A servo measures its output angle with a potentiometer under the output gear. I need the small piece that joins the two. It must turn the potentiometer without slack, insulate it electrically from the steel gear, and pass no axial force to it.

Datum: the key's underside, on the shaft's axis. The potentiometer's brass shaft comes up from below, 1.4 mm across, with a flat that leaves 1.0 mm; the flatted length is 1.4 mm, from z = 0. The gear comes down over it with a pocket 5.2 long, 2.92 wide and 1.7 deep from z = 0, corners R0.5. In mid-travel the shaft's flat lies parallel to the pocket's long sides. The gear can move 0.1 mm up and down, and the potentiometer's shaft floats by 0.2 mm in its body.

The only load is the potentiometer's own friction. The pocket is near greased gears. 20,000 a year, fitted by hand.

Two fits are wanted: tight on the shaft, and free to slide but not to turn in the pocket. Plain faces would need very close moulding for that, so small crush ribs do the work.

The body is 4.2 x 2.8 x 1.4, which leaves 0.06 a side in the pocket. Four upright ribs, two on each long side and 3 mm apart, stand 0.015 beyond the pocket's walls. They remove the slack in turning and still let the key slide. With 0.3 free above, the gear never lands on the key. The ribs' friction can still carry key and shaft along with the gear's 0.1 of movement; the shaft's 0.2 of float takes that up, so it never presses on the potentiometer.

The hole is 1.39 for the 1.4 shaft. Two ribs overlap the shaft's flat by 0.05 and grip it.

PA6 insulates, yields at the ribs without cracking and is moulded cheaply. The pocket's spare 0.5 at each end takes the gate's stub. The top edges are chamfered and the hole has a conical mouth, since both fits are found by hand.

CAD program (OpenSCAD, mm):

```openscad
// Key. Turns the potentiometer and insulates it, and passes no push or pull on to it.

$fn = 96;

EDGE = 0.25;
LEAD_IN = 0.15;
KEY_L = 4.2;
KEY_W = 2.8;
KEY_H = 1.4;
KEY_CORNER = 0.5;
KEY_PRESS = 0.01;
FLAT_RIB_X = 0.35;
FLAT_CRUSH = 0.05;
KEY_PLAY = 0.06;
KEY_RIB_R = 0.3;
KEY_RIB_X = 1.5;
KEY_CRUSH = 0.015;
POT_SHAFT = 1.4;
POT_FLAT = 1;
eps = 0.01;

module body() {
    hull()
        for (x = [-1, 1], y = [-1, 1])
            translate([x * (KEY_L / 2 - KEY_CORNER), y * (KEY_W / 2 - KEY_CORNER), 0]) {
                cylinder(r = KEY_CORNER, h = KEY_H - EDGE);
                translate([0, 0, KEY_H - EDGE])
                    cylinder(r1 = KEY_CORNER, r2 = KEY_CORNER - EDGE, h = EDGE);
            }
}

module ribs() {
    for (x = [-1, 1], y = [-1, 1])
        translate([x * KEY_RIB_X, y * (KEY_W / 2 + KEY_PLAY + KEY_CRUSH - KEY_RIB_R), 0])
            cylinder(r = KEY_RIB_R, h = KEY_H - 2 * EDGE);
}

// the hole for the flatted shaft
module shaft_hole() {
    difference() {
        circle(d = POT_SHAFT - KEY_PRESS);
        translate([-POT_SHAFT, POT_FLAT - POT_SHAFT / 2 + KEY_PLAY])
            square([2 * POT_SHAFT, POT_SHAFT]);
        for (x = [-1, 1])
            translate([x * FLAT_RIB_X, POT_FLAT - POT_SHAFT / 2 - FLAT_CRUSH + KEY_RIB_R])
                circle(r = KEY_RIB_R);
    }
}

module lead_in() {
    r = POT_SHAFT / 2 + LEAD_IN;
    translate([0, 0, -eps])
        cylinder(r1 = r + eps, r2 = 0, h = r + eps);
}

difference() {
    union() {
        body();
        ribs();
    }
    translate([0, 0, -eps])
        linear_extrude(height = KEY_H + 2 * eps)
            shaft_hole();
    lead_in();
}
```
